This body carries a 15 kV pole-mounted fuse and keeps its two live ends apart from the earthed mounting between them. Positions count from the middle of its axis.

- Holds three notched steel rods of 16 mm. Two lie on the axis: the upper one's tip is 125.5 mm from the middle and it turns up at 169.5; the lower one's are at 104 and 148 mm. The third enters square from below and ends 10 mm above the axis.
- Creepage from each end rod to the middle one: 250 mm or more; air clearance 120 mm or more
- Impulse: 110 kV
- The lower conductor clamp begins 187 mm from the middle
- Loads: 500 N along the unit, 138 mm above the axis, through the lower rod; 200 N outward at each end
- Rain, sun, hot fuse gas, −40 to +60 °C
- Complete unit up to 7 kg
- 30,000 a year

The lower half must find 250 mm of creepage in less than 187 mm of length, so the surface is folded. Each half has five sheds of 88 mm at 17 mm pitch, which give about 43 mm each. With one of 73 mm and the plain parts, the lower half reaches about 260 mm.

Glazed porcelain stands sun and hot gas. At about 1.14 litres it weighs 2.7 kg, which the 7 kg limit allows. It is turned from an extruded blank, its cavities are cut green, and then it is glazed and fired.

Firing scatters sizes by up to 3 %. The upper cavity's floor, 121.5 mm out, can therefore move 3.6 mm. All cavities are 28 mm wide and run 4 mm past the rod tips, so cement takes up the error. Two grooves in each, 1 mm off centre in opposite directions, stop the cement from pulling out or turning. Slots 28 mm wide let the end rods turn upward.

The part in build123d (millimetres):

```python
"""Insulator."""

from build123d import *

INSULATOR_L, END_D, CORE_D, WAIST_D, WAIST_L = 360, 68, 54, 69, 58
END_L, TOP_R, BOTTOM_R = 43, 11, 4
SHED_D, SHEDS, SHED_X, SHED_PITCH, SMALL_SHED_D = 88, 5, 42, 17, 73
SHED_TIP, SHED_ROOT, SHED_R = 4, 10.5, 2.2
CAVITY_D = 28
CAVITY_LIP_R = 2
WAIST_CAVITY_Z = 14
CEMENT_BED = 4
CEMENT_GROOVE_D, CEMENT_GROOVE_R, CEMENT_GROOVES = 31, 4, [(0, 1, 9), (0, -1, 24)]  # off centre, so that they key the cement against pulling and turning
FLAT_T = 8
INSERT_LEG = 44
HOOD_X = 175
HOOD_T = 1.5
TOP_INSERT_X = HOOD_X - HOOD_T - FLAT_T / 2
HINGE_X = -152
LOWER_INSERT_X = HINGE_X + FLAT_T / 2
UP = (Align.CENTER, Align.CENTER, Align.MIN)


def outline(corners):
    """A face through corners (x, y) or (x, y, radius)."""
    with BuildSketch() as face:
        with BuildLine():
            FilletPolyline([c[:2] for c in corners], radius=[c[2] if len(c) > 2 else 0 for c in corners], close=True)
        make_face()
    return face.sketch


def socket(depth):
    """A grooved cavity for an insert, from its floor along z."""
    with BuildPart() as cavity:
        Cylinder(CAVITY_D / 2, depth, align=UP, rotation=(0, 0, 90))
        with Locations(CEMENT_GROOVES):
            Torus(CEMENT_GROOVE_D / 2 - CEMENT_GROOVE_R, CEMENT_GROOVE_R, rotation=(0, 0, 90))
    return cavity.part


END_SOCKET, WAIST_SOCKET = Plane.YZ.offset(-INSERT_LEG - CEMENT_BED), Pos(0, 0, WAIST_CAVITY_Z) * Rot(180, 0, 0)


def end_cavity():
    """The socket for an end insert, and the notch that it leaves by."""
    with BuildPart() as cavity:
        add(END_SOCKET * socket(2 * END_L))
        with BuildSketch():
            with Locations((END_L - CAVITY_D / 2, 0)):
                RectangleRounded(2 * END_L, CAVITY_D, 11)
        extrude(amount=END_D)
    return cavity.part


INSERTS = [Pos(TOP_INSERT_X, 0, 0), Pos(LOWER_INSERT_X, 0, 0) * Rot(0, 0, 180)]

core, end = CORE_D / 2, INSULATOR_L / 2
half = [(WAIST_L / 2 - 3, WAIST_D / 2, 4), (WAIST_L / 2 + 2, core, SHED_R)]
for k, d in enumerate([SHED_D] * SHEDS + [SMALL_SHED_D]):
    x = SHED_X + k * SHED_PITCH
    half += [(x - SHED_ROOT / 2, core, SHED_R), (x - SHED_TIP / 2, d / 2, SHED_R), (x + SHED_TIP / 2, d / 2, SHED_R), (x + SHED_ROOT / 2, core, SHED_R)]
half += [(end - END_L - 1, core, SHED_R), (end - END_L + 3, END_D / 2, 4)]
top, bottom = half + [(end, END_D / 2, TOP_R), (end, 0, 0)], half + [(end, END_D / 2, BOTTOM_R), (end, 0, 0)]
with BuildPart() as insulator:
    with BuildSketch():
        add(outline([(-x, r, f) for x, r, f in reversed(bottom)] + top))
    revolve(axis=Axis.X)
    skin = insulator.part.shell()
    with Locations(INSERTS):
        add(end_cavity(), mode=Mode.SUBTRACT)
    fillet(insulator.edges(Select.NEW).filter_by(lambda edge: skin.distance_to(edge @ 0.5) < 0.01), CAVITY_LIP_R)
    add(WAIST_SOCKET * socket(WAIST_D), mode=Mode.SUBTRACT)

result = insulator.part
```
